Four of these keep a frame's vibration away from a servo, so 200,000 are needed a year. Each sits in a 4.5 mm hole of a nylon ear 2.7 mm thick; the hole is open to the ear's end through a 2.7 mm slot, and the case's wall is 4.2 mm from its centre. Through the middle goes a metal eyelet, 3.0 mm outside and 4.7 mm long, with a 4.3 mm rim 0.25 mm thick at one end, which a screw with a 5.7 mm washer clamps to the tray. At stall, with the link at its shortest radius, one mounting point can see about 80 N sideways and 120 N along the screw. The user fits them by hand, and they must stay in place until the screws are in.

Soft rubber has to lie between ear and metal in every direction, so the piece is a spool of NBR: a waist in the hole and a flange on each face.

The waist is 4.5 mm and fills the hole. The groove is 2.3 mm wide for a 2.7 mm ear, so the flanges pinch it and the grommet stays put. In the ear it is then 5.1 mm high against the eyelet's 4.7 mm. Tightening the screw squeezes the rubber by 0.4 mm, a little more under the eyelet's rim, and then stops on metal, which sets the same preload each time.

The flanges are 6.3 mm across and 1.2 mm thick, clear of the case's wall. The bore is 2.9 mm, 0.1 mm tight on the eyelet. Because of the groove, the mould parts through the axis, round a pin. Damping and sag under the stall load are to be tested.

The part in CadQuery (millimetres):

```python
"""Grommet."""

import cadquery as cq

MOUNT_HOLE_D = 4.5
LEAD_IN = 0.3
GROMMET_D = 6.3
GROMMET_HEIGHT = 4.7
GROMMET_FLANGE = 1.2
GROMMET_BORE = 2.9
GROMMET_EDGE = 0.5


def make_grommet():
    """Its waist fills an ear's hole, and its flanges pinch the ear."""
    section = [
        (GROMMET_BORE / 2, 0),
        (GROMMET_D / 2, 0),
        (GROMMET_D / 2, GROMMET_FLANGE),
        (MOUNT_HOLE_D / 2, GROMMET_FLANGE),
        (MOUNT_HOLE_D / 2, GROMMET_HEIGHT - GROMMET_FLANGE),
        (GROMMET_D / 2, GROMMET_HEIGHT - GROMMET_FLANGE),
        (GROMMET_D / 2, GROMMET_HEIGHT),
        (GROMMET_BORE / 2, GROMMET_HEIGHT),
    ]
    return (
        cq.Workplane("XZ")
        .polyline(section)
        .close()
        .revolve(360, (0, 0, 0), (0, 1, 0))
        .edges(cq.selectors.RadiusNthSelector(1))
        .fillet(LEAD_IN)
        .edges(cq.selectors.RadiusNthSelector(-1))
        .fillet(GROMMET_EDGE)
    )


result = make_grommet()
```
